This part is the tilting frame of a delivery robot's bogie, 200 a year; take x forward from the swivel's axis and heights from its underside. It joins a slewing ring (165 outside, top 5 mm up, ten M5 on 148, turning inner ring 124), two pivot lugs (M6 at x = 157 and 203, y = ±253), two caster arms (three M8 each at x = 221, 26 apart about y = ±205), and a gearmotor standing at y = 130 (60 square with corners rounded by 4, 162 high, pilot 50, four M5 on 70) whose pinion meshes with the ring's gear. The tyres push the ring up with 1.06 kN, the casters push each arm up with as much as 0.85 kN, and the part tilts up 3.4 degrees about x = 180, 23 mm below it, where its tail must stop on a tray 31 mm up, its top must miss the tray's front rib (30 wide at x = 127, 23 mm up), the motor must miss a deck 187 mm up, and tyres running 200 to 250 mm from the axis rise 1.5 mm past the underside.

Gear centres decide the process. The outline is laser cut from 15 mm 6061, but the ring's 165 mm seat and the motor's 50 mm pilot are machined in one set-up, which fixes the 130 mm between them. The opening inside the seat is 134, clear of the turning inner ring.

The motor would hit the deck if it stood on top of the plate, so it sits in a pocket with a 9 mm floor. Fully tilted, it then misses by about 4 mm. A ring-shaped flat, 2.5 deep, lets the tyres pass underneath with 1 mm to spare. The tail ends at x = -91, where it meets the tray at 3.4 degrees.

The weakest section lies across the ring's opening, at y = 0. Each lug holds its side down with 1.38 kN at y = 253, against 0.85 kN from the arm at 205 and 0.53 kN from half the ring at about 47, which bends the plate by 150 N m. Beside the seat and its threads only 36 mm of the full 15 and 21 mm of 10 thickness are left, so the plate alone would carry about 95 MPa; 6061-T6 yields at 240, and the steel ring takes a share. Near x = 147, where the front edge is cut in, 156 N m on about 300 x 10.5 mm gives 28 MPa. Lug and arm screws are countersunk to keep the top flat. A groove 40 wide and 2 deep crosses it at x = 127.

The model, in build123d:

```python
"""Bogie plate. Carries the swivel's ring and its motor, in two seats that are bored in one set-up and so fix the gears' centres."""

import math
from build123d import *

TRAY_T = 6
TRAY_Y = 272
TRAY_Z = 202
CASTER_Y = 205
BOGIE_X = 180
BOGIE_Z = 142
BOGIE_RISE = 3.4
BOGIE_TOP, BOGIE_T, BOGIE_PLAY = 180, 15, 1
TYRE_WAY, TYRE_RELIEF = 56, 2.5          # a flat under the plate clears the tyres on their bump stops, however the swivel stands
RIB_WAY, RIB_RELIEF = 40, 2              # a flat across its top clears the tray's front rib
MOTOR_SEAT, MOTOR_SEAT_FLOOR = (63, 63, 6.5), 9      # the swivel's motor is sunk, and so clears the lowered deck with the bogie on its upper stop
LUG_W = 64
LUG_BOLTS = 46
ARM_X0 = 210
ARM_POST = 30
ARM_W = 80
ARM_BOLT_X = 221
ARM_BOLT_STEP = 26
TRACK = 450
SERVO_PILOT = 50
SERVO_CIRCLE = 70
PLATE_T, ROCKER_Y, CHEEK_Y = 12, 186, 162
TABLE_Z = 122
TABLE_T = 10
MODULE = 2
GEAR_TEETH = 110
PINION_TEETH = 20
GEAR_W = 14
GEAR_HUB = 2
PINION_Y = MODULE * (GEAR_TEETH + PINION_TEETH) / 2
RING_OD = 165
RING_H = 22
RING_CIRCLES = (97, 148)
RING_CLEAR_D = 134
RING_Z = TABLE_Z + TABLE_T + GEAR_W + GEAR_HUB
CAM_X = 127
CLEAR = {3: 3.4, 4: 4.5, 5: 5.5, 6: 6.6, 8: 9}
SIDES = (-1, 1)
UP = (0, 0, 1)


def block(x0, x1, y0, y1, z0, z1, mode=Mode.ADD):
    with Locations(((x0 + x1) / 2, (y0 + y1) / 2, (z0 + z1) / 2)):
        Box(abs(x1 - x0), abs(y1 - y0), abs(z1 - z0), mode=mode)


def rod(d, length, at=(0, 0, 0), way=UP, mode=Mode.ADD):
    with Locations(Plane(origin=at, z_dir=way)):
        Cylinder(d / 2, length, align=(Align.CENTER, Align.CENTER, Align.MIN), mode=mode)


def cone(d0, d1, length, at, way=UP, mode=Mode.ADD):
    with Locations(Plane(origin=at, z_dir=way)):
        Cone(d0 / 2, d1 / 2, length, align=(Align.CENTER, Align.CENTER, Align.MIN), mode=mode)


def bore(d, length, at=(0, 0, 0), way=UP):
    rod(d, length, at, way, Mode.SUBTRACT)


def holes(d, points):
    """Round holes in the sketch at hand."""
    with Locations(*points):
        Circle(d / 2, mode=Mode.SUBTRACT)


def circle(d, count, start=0, at=(0, 0)):
    angles = [math.radians(start + k * 360 / count) for k in range(count)]
    return [(at[0] + d / 2 * math.cos(a), at[1] + d / 2 * math.sin(a)) for a in angles]


def outline(points, radii=0):
    """A polygon with one corner radius, or one for each corner."""
    radii = radii if isinstance(radii, (list, tuple)) else [radii] * len(points)
    with BuildSketch() as sketch:
        with BuildLine():
            Polyline(*points, close=True)
        make_face()
        for point, radius in zip(points, radii):
            if radius:
                fillet(sketch.vertices().sort_by_distance((*point, 0))[0], radius)
    face = sketch.sketch.face()
    return face if face.normal_at().Z > 0 else -face


def rounded(length, width, radius, at=(0, 0)):
    with BuildSketch() as sketch:
        with Locations(at):
            RectangleRounded(length, width, radius)
    return sketch.sketch.face()


def level(z):
    return Plane.XY.offset(z)


TRAY_UNDER = TRAY_Z - TRAY_T
RISE = math.radians(BOGIE_RISE)
TAIL_X = round(BOGIE_X - (TRAY_UNDER - BOGIE_Z - (BOGIE_TOP - BOGIE_Z) * math.cos(RISE)) / math.sin(RISE), 1)     # the bogie's tail stops under the tray
BOGIE_UNDER = BOGIE_TOP - BOGIE_T
RING_SEAT_DEPTH = RING_Z + RING_H - BOGIE_UNDER
BUSH_GAP = ROCKER_Y - CHEEK_Y - PLATE_T
LUG_Y = TRAY_Y - BOGIE_PLAY - BUSH_GAP - PLATE_T / 2
RING_BOLTS = circle(RING_CIRCLES[1], 10)
SWIVEL_MOTOR_SCREWS = circle(SERVO_CIRCLE, 4, 45, (0, PINION_Y))
LUG_SCREWS = [(BOGIE_X + end * LUG_BOLTS / 2, side * LUG_Y) for side in SIDES for end in SIDES]
ARM_SCREWS = [(ARM_BOLT_X, side * CASTER_Y + k * ARM_BOLT_STEP) for side in SIDES for k in (-1, 0, 1)]


def bogie_blank():
    edge, nose = LUG_Y + PLATE_T, ARM_X0 + ARM_POST
    half = [(TAIL_X, 45), (-40, PINION_Y + 38), (BOGIE_X - LUG_W / 2, edge), (BOGIE_X + LUG_W / 2, edge), (nose, CASTER_Y + ARM_W / 2), (nose, CASTER_Y - ARM_W / 2),
            (ARM_X0 - 20, CASTER_Y - ARM_W / 2 - 10), (CAM_X - 17, 80)]
    radii = [20, 30, 10, 10, 3, 3, 40, 60]
    with BuildPart() as plate:
        with BuildSketch():
            add(outline(half + [(x, -y) for x, y in half[::-1]], radii + radii[::-1]))
            holes(RING_CLEAR_D, [(0, 0)])
            holes(SERVO_PILOT, [(0, PINION_Y)])
            holes(5, RING_BOLTS)
            holes(CLEAR[5], SWIVEL_MOTOR_SCREWS)
        extrude(amount=BOGIE_T)
    return plate.part


with BuildPart() as plate:
    add(bogie_blank())
    bore(RING_OD, RING_SEAT_DEPTH)
    cone(RING_OD + 1, RING_OD, 0.5, (0, 0, 0), UP, Mode.SUBTRACT)
    with BuildSketch():
        Circle((TRACK + TYRE_WAY) / 2)
        Circle((TRACK - TYRE_WAY) / 2, mode=Mode.SUBTRACT)
    extrude(amount=TYRE_RELIEF, mode=Mode.SUBTRACT)
    block(CAM_X - RIB_WAY / 2, CAM_X + RIB_WAY / 2, -TRAY_Y, TRAY_Y, BOGIE_T - RIB_RELIEF, BOGIE_T, Mode.SUBTRACT)
    extrude(level(MOTOR_SEAT_FLOOR) * rounded(*MOTOR_SEAT, (0, PINION_Y)), amount=BOGIE_T, mode=Mode.SUBTRACT)
    for d, points in ((8, ARM_SCREWS), (6, LUG_SCREWS)):
        with Locations(*[(x, y, BOGIE_T) for x, y in points]):
            CounterSinkHole(CLEAR[d] / 2, 1.12 * d, counter_sink_angle=90)

result = plate.part
```
